Background: a belt roller with a bearing in each end is slid sideways into a narrow housing, and its axle is pushed through afterwards. This part joins bearing to axle.
- Bearing 6203: bore 17, width 12, inner ring 24.4 across its shoulder. Its outer face is flush with the roller's end.
- Housing wall: 3 mm from that face. The roller may not rub on it, and should hardly move sideways.
- Axle: 11.98 mm in diameter, fixed; it must slide in by hand.
- Bearing and this part have to stay together while the roller is handled.
- Load: up to 1.7 kN, without rotation between bush and axle.
- 1,600 a year.

Everything about this piece is round and the quantity suits bar work, so it is turned from free-cutting steel and blackened.

The sleeve is 17.01 mm outside, a light press in the bearing, and runs the bearing's full 12 mm. With it pressed in, roller, bearings and bushes move as one unit. The bore is 12.05 mm, which leaves 0.07 mm on the axle: it slides in, and nothing needs to turn there. Pressure on the axle is about 1,700 / (12 × 14) = 10 MPa.

A flange on the outer end takes the place of a loose spacer. At 2.9 mm thick it leaves 0.1 mm to the wall. Its diameter is 22 mm, less than the inner ring's shoulder, so it touches only the ring that stands still and stays off the seal. Edges are chamfered by 0.5 mm for pressing and for the axle's entry.

The part in build123d (millimetres):

```python
"""Roller bush. Pressed into a bearing's inner ring; its flange, under z = 0, keeps the roller off the tunnel's wall"""

from build123d import *

LEAD_IN = 0.5
ROLLER_BEARING = (17, 40, 12, 24.4)
BUSH_D = 17.01
BUSH_BORE = 12.05
BUSH_FLANGE_D = 22
BUSH_FLANGE_T = 2.9


def section(points):
    """A half section through (radius, z), to revolve about z."""
    return Plane.XZ * Face(Wire.make_polygon([(r, z, 0) for r, z in points]))


bore, seat, flange, length, foot, c = BUSH_BORE / 2, BUSH_D / 2, BUSH_FLANGE_D / 2, ROLLER_BEARING[2], -BUSH_FLANGE_T, LEAD_IN
with BuildPart() as bush:
    revolve(section([(bore + c, foot), (flange - c, foot), (flange, foot + c), (flange, 0), (seat, 0), (seat, length - c), (seat - c, length),
                     (bore + c, length), (bore, length - c), (bore, foot + c)]), Axis.Z)

result = bush.part
```
